- The rigid end of a paint sprayer's drain line, which the painter hangs in a waste pail. It is carried beside the suction tube, parallel to it and 32 mm away.
- Datum: Z along the suction tube, up from its strainer. The suction tube, 20 mm thick, is straight up to Z 248 and then bends over the drain tube on a radius of 50 mm, its middle passing 13 mm to one side of the drain tube's.
- Lower end: a spout fitting with a socket 10.1 mm wide and 8 mm deep, its floor at Z 57; soldered.
- Upper end: a PVC hose of 10 mm bore and 13 mm outside, pushed on 18 mm and crimped.
- Between them: a plastic clip, 26 mm high, centred at Z 120, that snaps on a 10 mm round.
- Wet with paint, water and solvent. 8,000 a year.

Socket, clip and hose all take a 10 mm round, so a plain length of tube does the job. It is 304 stainless with a 1 mm wall, which solders into the fitting, stays firm under the hose's crimp and doesn't rust in the pail.

Only the length is open. The tube starts at Z 57 on the socket's floor and is 166 mm long, so it ends at Z 223. That is 25 mm short of the suction tube's bend. The bend passes over the drain tube, and a hose led straight up would touch it at about Z 284. So the hose has to swing at least 4 mm aside, and has 61 mm of height to do it in. Between the clip's top at Z 133 and the hose at Z 205 there are 72 mm of bare tube to hold.

It is sawn to length and deburred. There are no bends or threads, so either end can go into the fitting.

The model, in CadQuery:

```python
"""Drain tube, along Z. Its lower end is at Z 0 here, which is Z 57 on the suction tube."""

import cadquery as cq

DRAIN_D = 10
DRAIN_WALL = 1
DRAIN_L = 166

bore = DRAIN_D - 2 * DRAIN_WALL

result = cq.Workplane("XY").circle(DRAIN_D / 2).circle(bore / 2).extrude(DRAIN_L)
```
